A burner's gas inlet needs a part that seals on the cartridge's spigot, holds the pusher that opens it, and blocks the coupling's claws from behind. Measured down from the floor it is tightened against, the burner's body offers a 12.5 mm bore to 3.5 mm and an M14 x 1 thread from 5.7 to 15.7 mm, sealed by a 10 x 1.5 O-ring; the coupling's 14.4 mm ring of ledges must come to rest at 24 mm; the claws' heels, on a 17.3 mm circle, lie from 30 to 33.2 mm when locked and below 34 mm when free. The cartridge's 10.3 mm spigot ends at 28.45 mm and must squeeze a 4 x 4 O-ring by 1.1 mm, with the pusher's 3.03 mm shank, 3.8 mm long, held centrally above that ring; gas reaches 16 bar in proof, and 50,000 are needed a year.

The core must hold two seals, a press fit and a thread on one axis, so it is turned from C360 bar in two chuckings.

Its 17.2 mm lower end leaves the heels 0.05 mm of play and ends at 33.3 mm, clear of them once they drop below 34 mm. The step to the 14 mm stem at 24 mm stops the ledges.

The socket is 10.6 mm for the 10.3 mm spigot. A 12.5 mm undercut, 4.15 mm high, keeps the 12 mm O-ring from falling out. Its floor lies 25.55 mm down, which sets the squeeze.

At the top, a 10 mm groove in the 12.4 mm nose squeezes the other ring from 1.5 to 1.25 mm, or 17%. The 6 mm feed bore leaves 2 mm of wall under it. The pusher's bore is 3 mm. A 3 mm slot across the lower end takes a forked driver.

The model, in build123d:

```python
"""Inlet core. Z counts upward from the claws' tips, with the coupling screwed right up; the floor that the core is tightened against is at Z = 35.5."""

from math import radians, tan
from build123d import *

HEEL_R = 8.65
LEDGE_Z = 16
LOCK_PITCH = 1.5
LOCK_TURNS = 3
TAP_LEAD = 3  # pitches at the end of a blind tapped hole that no screw enters
STEM_D = 14
STEM_PITCH = 1
STEM_TAP_Z = 29.8
NOSE_D = 12.5
STEM_TOP = 35.5
SPIGOT_Z, PLUG_Z = 7.6, 5.9
SEAL_FIRST, PLUG_LIFT, LOCK_RESERVE = 0.5, 0.6, 0.5
CORE_PLAY, CORE_Z, NOSE_PLAY = 0.05, 2.2, 0.1
CORE_D, CORE_SHOULDER = 2 * (HEEL_R - CORE_PLAY), LEDGE_Z - LOCK_TURNS * LOCK_PITCH
CORE_THREAD_Z = (18.5, STEM_TAP_Z - (TAP_LEAD + 0.3) * STEM_PITCH)
SLOT_W, SLOT_DEEP = 3, 1.5  # for the forked driver that tightens the core to 6 N m
CARTRIDGE_SEAL = (4, 4)
CORE_SEAL = (10, 1.5)
PUSHER_Z = PLUG_Z - CORE_PLAY - PLUG_LIFT - LOCK_RESERVE
SOCKET_D, SOCKET_TOP = 10.6, PUSHER_Z + SPIGOT_Z - PLUG_Z - SEAL_FIRST + CARTRIDGE_SEAL[1]
SEAL_ROOM_D, SEAL_ROOM_W, SEAL_GROOVE_W, CORE_SEAL_Z = 12.5, 4.15, 2, 33.4
CORE_BORE, CORE_FEED_D, CORE_FEED_L = 3, 6, 18.5
UP = (Align.CENTER, Align.CENTER, Align.MIN)


def slope(angle):
    return tan(radians(angle))


def half_section(*points, rounds=()):
    """A face to revolve about Z, from (radius, height) points; rounds are (point, radius)."""
    with BuildSketch() as face:
        Polygon(*points, align=None)
        for point, radius in rounds:
            fillet(face.vertices().sort_by_distance((*point, 0))[0], radius)
    return Plane.XZ * face.sketch


def groove(d, z, width, outer):
    """Half section of a ring groove between two diameters, from z upward."""
    return half_section((d / 2, z), (outer / 2, z), (outer / 2, z + width), (d / 2, z + width))


def drilled(d, top, depth):
    """Half section of a hole drilled down from top, with its 118 degree point."""
    return half_section((0, top), (d / 2, top), (d / 2, top - depth), (0, top - depth - d / 2 / slope(59)))


CORE_OUTSIDE = [(CORE_D / 2 - 0.6, CORE_Z), (CORE_D / 2, CORE_Z + 1), (CORE_D / 2, CORE_SHOULDER)]
NOSE_R = (NOSE_D - NOSE_PLAY) / 2
CORE_STEM = [(NOSE_R - 0.25, STEM_TOP), (NOSE_R, STEM_TOP - 0.6), (NOSE_R, CORE_THREAD_Z[1] + STEM_D / 2 - NOSE_R), (STEM_D / 2, CORE_THREAD_Z[1]),
             (STEM_D / 2, CORE_SHOULDER), (CORE_D / 2, CORE_SHOULDER)]
CORE_SOCKET = [(SOCKET_D / 2 + 0.8, CORE_Z), (SOCKET_D / 2, CORE_Z + 1.4), (SOCKET_D / 2, SOCKET_TOP)]

with BuildPart() as core:
    revolve(half_section(*CORE_OUTSIDE, *CORE_STEM[-2::-1], (CORE_BORE / 2, STEM_TOP), (CORE_BORE / 2, SOCKET_TOP), *CORE_SOCKET[::-1]))
    revolve(drilled(CORE_FEED_D, STEM_TOP, CORE_FEED_L), mode=Mode.SUBTRACT)
    revolve(groove(CORE_BORE, SOCKET_TOP - SEAL_ROOM_W, SEAL_ROOM_W, SEAL_ROOM_D), mode=Mode.SUBTRACT)
    revolve(groove(CORE_SEAL[0], CORE_SEAL_Z - SEAL_GROOVE_W / 2, SEAL_GROOVE_W, STEM_D), mode=Mode.SUBTRACT)
    with Locations((0, 0, CORE_Z)):
        Box(CORE_D + 1, SLOT_W, SLOT_DEEP, align=UP, mode=Mode.SUBTRACT)

result = core.part
```
